We need the right front corner of a small rover's shell, glued to a mirrored left half at y = 0. Axes: x forward, y left, z up, in mm.

The agreed outline has its side at y −124 and its roof at z 170. The front is an arc of radius 300 about x −58, and the roof falls 58 over the last 98. At x 89 the part joins a side segment with a lower edge at z 86 and inside laps 8 long. An arm swings below z 99 from x 129 forward. A deck, z 100 to 103, closes the underside with screws from below at (105, −115), (185, −115) and (231, −7). On it, under the roof and within 20 of the centre, stands the drive that turns the arm: its motor reaches z 153 from the part's rear edge to x 161.5, and its cage z 158.5 from x 132.5 to 161.5. The sensor on the cage reaches z 160.1 up to x 158.5, and its two screw heads, 8 off the centre, z 162.

A 3 thick hatch ends at x 119 and y −91. Its screw is at (114, −43.5), and it has a 17 finger hole at (112, 0) that must stay open below.

Somebody will lean 100 N on the roof at x 144, beside the centre seam. Dry use up to 35 °C. One a year.

The hard spot is the roof just ahead of the hatch. The hatch rests on a 7 mm ledge, and the finger hole cuts that ledge through at the centre, close to where the hand leans and right where the two halves are glued.

I therefore run a brace under the roof from x 120 to 131. With the roof it is 15 mm deep at the seam, and it tapers out 50 mm to the side. It can hardly grow: it ends 2 mm above the arm's motor and 1.5 mm behind the motor's cage. If it carried the hand alone, as a free beam 242 mm long, it would see 100 × 242/4 over 11 × 15²/6, about 15 MPa at the seam. The roof ahead shares that, and takes over where the brace runs out. As that free beam, 3094 mm⁴ of PLA at 3000 MPa, it would also sink 100 × 242³/(48 × 3000 × 3094), about 3 mm, and touch the motor. How far brace and roof sink together is still to be measured, with 100 N at x 144 on the glued shell: the seam's flange has only 1.2 mm over the sensor. The brace's end face also adds glue area at the seam.

The rest is a 3 mm PLA skin with an 8 mm deep glue flange, printed standing on its side wall. The lower edge climbs from z 86 to 100 between x 93 and 129, which clears the arm. Blocks on the walls take the deck's tapping screws.

The model, in CadQuery:

```python
"""Nose right."""

import cadquery as cq

TOP, BELLY, HALF_W, NOSE_X = 170, 86, 124, 242
END_R, NOSE_RUN, NOSE_DROP = 300, 98, 58
SEAM_X = (-63, 89)
WALL = 3
FLANGE = 8
CHIN = 100
CHEEK = 40
HATCH_X, HATCH_Y, HATCH_GAP, LEDGE = (-131, 119), 91, 0.3, 7
HATCH_SCREW_X, HATCH_SCREW_Y = (HATCH_X[0] + 5, HATCH_X[1] - 5), 43.5
FINGER_HOLE_D = 17
FINGER_HOLE_X = 112
BRACE_X, BRACE_H, BRACE_RUN = (120, 131), 15, 50  # under the nose's roof, where the finger hole cuts the ledge: its depth at the centre seam, and where it runs out
DECK_SCREWS = [(105, 115), (185, 115), (231, 7)]
PILOT_29 = 2.3
INSERT_HOLE = 4
BACK = (-1, 0, 0)
RIGHT = (0, -1, 0)


def block(x, y, z):
    return cq.Workplane(origin=(x[0], y[0], z[0])).box(x[1] - x[0], y[1] - y[0], z[1] - z[0], centered=False)


def rod(d, length, at):
    """A cylinder that rises from at, or hangs from it if length is negative."""
    return cq.Workplane(origin=at).circle(d / 2).extrude(length)


NOSE_CENTRE = NOSE_X - END_R


def end_form(inset):
    """The nose, set in by inset: its side profile, turned about the centre of its arc in plan."""
    return (
        cq.Workplane(cq.Plane((NOSE_CENTRE, 0, 0), RIGHT, BACK))
        .moveTo(0, BELLY - 9)
        .lineTo(END_R - inset, BELLY - 9)
        .lineTo(END_R - inset, TOP - NOSE_DROP)
        .ellipseArc(NOSE_RUN - inset, NOSE_DROP - inset, 0, 90)
        .lineTo(0, TOP - inset)
        .close()
        .revolve(360, (0, 0), (0, 1))
    )


def end_slice(inset, x, y, z=(BELLY - 5, TOP + 5)):
    return end_form(inset).intersect(block(x, y, z))


def end_skin(x, floor):
    """The left half of the nose: a shell, with a flange to glue along the centre seam."""
    wide = (x[0] - 1, x[1] + 1)
    return (
        end_slice(0, x, (0, HALF_W), (BELLY, TOP + 5))
        .cut(end_slice(WALL, wide, (WALL, HALF_W - WALL)))
        .cut(end_slice(FLANGE, wide, (-1, WALL + 1)))
        .cut(end_slice(WALL, wide, (-1, WALL + 1), (BELLY - 5, floor + WALL)))
    )


def hatch_rim(nose, x, screw_x):
    """The part of the hatch's opening and ledge that lies between x[0] and x[1]."""
    return (
        nose
        .union(block((max(x[0], HATCH_X[0] - 4), min(x[1], HATCH_X[1] + 4)), (0, HATCH_Y + 4), (TOP - 2 * WALL, TOP - 1)))
        .cut(block((HATCH_X[0] + LEDGE, HATCH_X[1] - LEDGE), (-1, HATCH_Y - LEDGE), (TOP - 20, TOP + 1)))
        .union(rod(9, -8, (screw_x, HATCH_SCREW_Y, TOP - 1)))
        .cut(rod(INSERT_HOLE, -7, (screw_x, HATCH_SCREW_Y, TOP - WALL)))
        .cut(block((HATCH_X[0] - HATCH_GAP, HATCH_X[1] + HATCH_GAP), (-1, HATCH_Y + HATCH_GAP), (TOP - WALL, TOP + 1)))
    )


def floor_bosses(nose, places, z):
    """Blocks on the walls, into which the deck is screwed from below."""
    for x, y in places:
        boss_x = (x - 7.5, x + 8.5) if y < 20 else (x - 6, x + 6)
        nose = nose.union(block(boss_x, (max(y - 7, 0), y + 7), (z, z + 13)))
        nose = nose.cut(rod(PILOT_29, 11.5, (x, y, z)))
    return nose


def nose_half():
    x = (SEAM_X[1], NOSE_X + 1)
    # the chin rises to leave room for the arm
    chin = (
        cq.Workplane("XZ")
        .polyline([(x[0] + 4, BELLY), (x[0] + 4, BELLY - 1), (x[1], BELLY - 1), (x[1], CHIN), (x[0] + CHEEK, CHIN)])
        .close()
        .extrude(HALF_W + 1, both=True)
    )
    nose = end_skin(x, CHIN).cut(chin)
    nose = hatch_rim(nose, x, HATCH_SCREW_X[1])
    nose = nose.cut(rod(FINGER_HOLE_D - 3, -12, (FINGER_HOLE_X, 0, TOP)))
    # the brace, glued to its twin over its whole end
    brace = (
        cq.Workplane("YZ")
        .workplane(offset=BRACE_X[0])
        .polyline([(0, TOP - BRACE_H), (WALL, TOP - BRACE_H), (BRACE_RUN, TOP - WALL), (0, TOP - WALL)])
        .close()
        .extrude(BRACE_X[1] - BRACE_X[0])
    )
    return floor_bosses(nose.union(brace), DECK_SCREWS, CHIN + WALL)


result = nose_half().mirror("XZ")
```
